Close the open side of a painting robot's forearm, a milled channel with two belts running inside. Origin at the elbow axis, x toward the wrist, in mm.

The channel's sides are at y ±44 up to x = 76, then taper to ±36 at x = 490, where a half circle of 36 radius ends it. Toward the elbow the lid meets the edge of a 4 mm plate: an arc of radius 76 about the elbow axis for y above −3.5, then a straight line from (75.9, −3.5) toward (66.9, −197.1). Sealant goes in that joint.

M3 threads sit 4.5 in from the sides at x = 120, 200, 280, 360 and 440, and one at (521.5, 0). The two screws at x = 120 also earth the lid, each through a serrated washer 6 across under its head.

Air at about 50 Pa above the booth's must stay in and paint mist out. Hands touch the edges. 30 a year.

There is hardly any load: 50 Pa on some 0.04 m² is 2 N. The lid only has to lie flat between screws 80 mm apart, and 2 mm of 5052 sheet does that.

Its outline follows the channel, so the sides run flush. At the elbow end it stays 0.5 mm clear of the plate's edge all along. That slit takes the sealant and allows for the tolerances of two laser-cut parts. Along the rest of the rim, paint on paint doesn't hold air between screws 80 mm apart. So a thin bead of the same sealant goes on the channel's rim before the lid is screwed down, kept out of the two earth screws' threads.

The arc meets one long side at a sharp point. That corner and the one opposite get a 1 mm radius. Both faces are chamfered 0.3 mm round the outline, because people handle it and paint pulls away from sharp edges.

Eleven 3.4 mm holes leave the M3 screws some play. Laser cutting gives outline and holes in one go, with no tool to pay for. The chamfer is milled afterwards, then the lid is painted, all but a spot 7 mm across round each hole at x = 120, on the outer face (z = 0 in the program). There the serrated washers touch bare metal and earth the lid through their screws, which go in without thread lock. Painted all over, the lid could be insulated, take up a charge and spark in solvent vapour. The program draws the bare sheet; its comments name the bead on the rim, the serrated washers and the two bare spots.

The part in CadQuery (millimetres):

```python
"""Forearm lid."""

import math
import cadquery as cq

CLEAR = {3: 3.4, 4: 4.5, 5: 5.5, 6: 6.6, 8: 9}
SHEET_BREAK = 0.3


def ring(diameter, angles):
    return [(diameter / 2 * math.cos(math.radians(a)), diameter / 2 * math.sin(math.radians(a))) for a in angles]


FORE_HALF = 44
FORE_TIP_R = 36
FORE_NOSE = 490
LID_THICK, LID_BOSS_R, LID_GAP, LID_CORNER = 2, 4.5, 0.5, 1
CROWN_R = 76
CROWN_END_R = 67
CROWN_Y = -194
FORE_TAPER = (FORE_HALF - FORE_TIP_R) / (FORE_NOSE - CROWN_R)
LID_SCREWS = [(x, side * (FORE_HALF - (x - CROWN_R) * FORE_TAPER - LID_BOSS_R)) for x in range(120, 441, 80) for side in (-1, 1)] + [(FORE_NOSE + FORE_TIP_R - LID_BOSS_R, 0)]


def crown_outline(inset=0):
    taper = math.degrees(math.asin((CROWN_R - CROWN_END_R) / CROWN_Y))
    root = ring(2 * (CROWN_R - inset), (taper, 90, 180 - taper))
    end = [(x, CROWN_Y + y) for x, y in ring(2 * (CROWN_END_R - inset), (180 - taper, 270, taper))]
    return (
        cq.Workplane("XY")
        .moveTo(*root[0])
        .threePointArc(root[1], root[2])
        .lineTo(*end[0])
        .threePointArc(end[1], end[2])
        .close()
    )


# bedded on a thin bead of liquid gasket along the channel's rim
lid = (
    cq.Workplane("XY")
    .moveTo(0, -FORE_HALF)
    .lineTo(CROWN_R, -FORE_HALF)
    .lineTo(FORE_NOSE, -FORE_TIP_R)
    .threePointArc((FORE_NOSE + FORE_TIP_R, 0), (FORE_NOSE, FORE_TIP_R))
    .lineTo(CROWN_R, FORE_HALF)
    .lineTo(0, FORE_HALF)
    .close()
    .extrude(LID_THICK)
    .cut(crown_outline(-LID_GAP).extrude(LID_THICK))  # the liquid gasket fills this slit
)
lid = lid.edges("|Z").sort(lambda e: e.Center().x)[:2].fillet(LID_CORNER)
lid = lid.faces("|Z").edges().chamfer(SHEET_BREAK)
# The first two screws earth the lid: serrated washers, on spots 7 across left unpainted at z = 0
lid = lid.faces(">Z").workplane(origin=(0, 0, 0)).pushPoints(LID_SCREWS).hole(CLEAR[3])

result = lid
```
